We need the magnetic core for a 250/5 A measuring transformer, class 0.2S. One conductor passes through it and fifty secondary turns go round it. At rated current and 50 Hz it must induce 0.43 V, with a phase error below 10 minutes; at 1% current the limit is 30 minutes. It should saturate before the secondary reaches 25 A.

It lies in an insulating case that is wound over. Measured from the common axis, the room inside runs from 49.3 to 55.6 mm diameter at its narrowest, and is 25.4 mm long. The bar can be unbolted, so the core need not open. Indoor use, -10 to 40 °C; 50,000 a year.

A low phase error at 1% current needs high permeability at very little flux, so I take nanocrystalline ribbon and wind it into a ring without a gap. The ring is 49.7 x 55.3 x 25 mm. Its section is 2.8 x 25 = 70 mm2, of which about 55 is metal.

Flux density is 0.43 / (4.44 x 50 x 50 x 55e-6) = 0.70 T. The path is 165 mm long, so at a permeability of 120,000 the core takes 0.54 ampere-turns out of 250, or 7.4 minutes. It saturates near 1.2 T, at about 8.6 A in the secondary.

The permeability comes from the anneal and is lost under stress. The ring therefore gets no resin or coat, keeps 0.15 mm or more of play all round, and is tested after annealing.

CAD program (CadQuery, mm):

```python
"""Core."""

import cadquery as cq

CORE_ID = 49.7
CORE_OD = 55.3
CORE_H = 25

result = (
    cq.Workplane("XY")
    .circle(CORE_OD / 2)
    .circle(CORE_ID / 2)
    .extrude(CORE_H / 2, both=True)
)
```
